Three small motors in a toy tank each need a first gear on the shaft. A single design should fit all three.

- Shaft: 2 mm steel with a straight knurl, 9 mm long, 13,000 rpm, 3.7 mN m at stall.
- Two of the motors drive a 24-tooth acetal wheel, module 0.6, 20 degrees, unshifted, 2.7 mm wide, 10.38 mm from the shaft.
- The third drives a 24-tooth acetal face gear. Its teeth lie 7.1 to 8.2 mm from its own axis, and its pitch plane is 3.18 mm from the shaft's axis.
- The step is 2.4 to 1 in each case.
- Along the shaft, the gear may sit 0.3 mm off its place.
- It is pushed on by hand press, and must never slip or crack.
- 300,000 a year.

The ratio gives 10 teeth at module 0.6. So few teeth would be cut thin at the root, so I shift the profile by +0.3, which also puts the pitch line at the 3.18 mm that the face gear wants.

The load is small: 3.7 mN m at a 3 mm radius is 1.2 N. The fit on the shaft matters more. The bore is 1.95 mm on a 2 mm shaft, a stretch of about 2.5 percent that stays in the part for life. Nylon takes that better than acetal, and the knurl bites into it. Nylon also wears less against the acetal wheels than acetal on acetal would.

About 1.45 mm of wall remains between bore and tooth root. The gear is 3.4 mm long, 0.7 more than the wheel it drives, so it covers the full face even when pressed on 0.3 mm out of place. One end of the bore has a lead-in.

CAD program (build123d, mm):

```python
"""Motor pinion."""

import math
from build123d import *

MODULE = 0.6
PRESSURE_ANGLE, THINNING, ARM_THINNING = 20, 0.06, 0.14  # taken off each tooth, for backlash
Z_PINION = 10
Z_TRAIN = 43
Z_ARM = 22
Z_CROSS = 12
SHIFT, SHIFTED = 0.3, (Z_PINION, Z_CROSS, Z_TRAIN)  # profile shift, and the gears that have it
MOTOR_SHAFT = 2


def slope(degrees):
    return math.tan(math.radians(degrees))


def posts(places, d, z0, z1, draft=0.6):
    """Round bosses or holes, d across at z0, narrowing toward z1."""
    planes = [Plane((*p, z0), z_dir=(0, 0, z1 - z0)) for p in places]
    high = abs(z1 - z0)
    return [Solid.make_cone(d / 2, d / 2 - high * slope(draft), high, p) if draft else Solid.make_cylinder(d / 2, high, p) for p in planes]


def bores(places, d, z0, z1):
    """Pin holes and seats, without draft."""
    return posts(places, d, z0, z1, 0)


def listed(things):
    return [s for t in things for s in (listed(t) if isinstance(t, (list, tuple)) else t.solids())]


def cut(*solids):
    add(listed(solids), mode=Mode.SUBTRACT)


def lead_in(places, d, z, way=1, size=0.3):
    """The chamfer at the mouth z of holes that run down from it (way 1) or up (way -1)."""
    return posts(places, d + 2 * size + 0.2, z + 0.1 * way, z - (size + 0.1) * way, 45)


def teeth(count, z, module=MODULE, kept=None):
    """The outline of an involute gear at height z, with a tooth on +X; a sector keeps only some teeth."""
    shift, angle, thinning = SHIFT * (count in SHIFTED), math.radians(PRESSURE_ANGLE), ARM_THINNING if count == Z_ARM else THINNING
    pitch = module * count / 2
    base, tip, root = pitch * math.cos(angle), pitch + module * (1 + shift), pitch - module * (1.25 - shift)
    involute = lambda a: math.tan(a) - a
    half = lambda r: (math.pi / 2 + 2 * shift * math.tan(angle) - thinning / module) / count + involute(angle) - involute(math.acos(min(base / r, 1)))
    at = lambda r, a: (r * math.cos(a), r * math.sin(a), z)
    foot = base if base > root + 0.15 else root
    middle, edges, kept = (foot + tip) / 2, [], kept or count
    for k in range(kept):
        a, b = 2 * math.pi * k / count, 2 * math.pi * ((k + 1) / count if k + 1 < kept else 1)
        for side in (-1, 1):
            edges.append(Edge.make_three_point_arc(*(at(r, a + side * half(r)) for r in (foot, middle, tip))))
            if foot > root:
                edges.append(Edge.make_line(at(root, a + side * half(root)), at(foot, a + side * half(foot))))
        edges.append(Edge.make_line(at(tip, a - half(tip)), at(tip, a + half(tip))))
        edges.append(Edge.make_three_point_arc(at(root, a + half(root)), at(root, (a + b) / 2), at(root, b - half(root))))
    return Face(Wire(edges))


UP, ORIGIN = (0, 0, 1), [(0, 0)]

with BuildPart() as gear:
    extrude(teeth(Z_PINION, 0), 3.4, dir=UP)
    cut(bores(ORIGIN, MOTOR_SHAFT - 0.05, -1, 5), lead_in(ORIGIN, MOTOR_SHAFT - 0.05, 0, -1))

result = gear.part
```
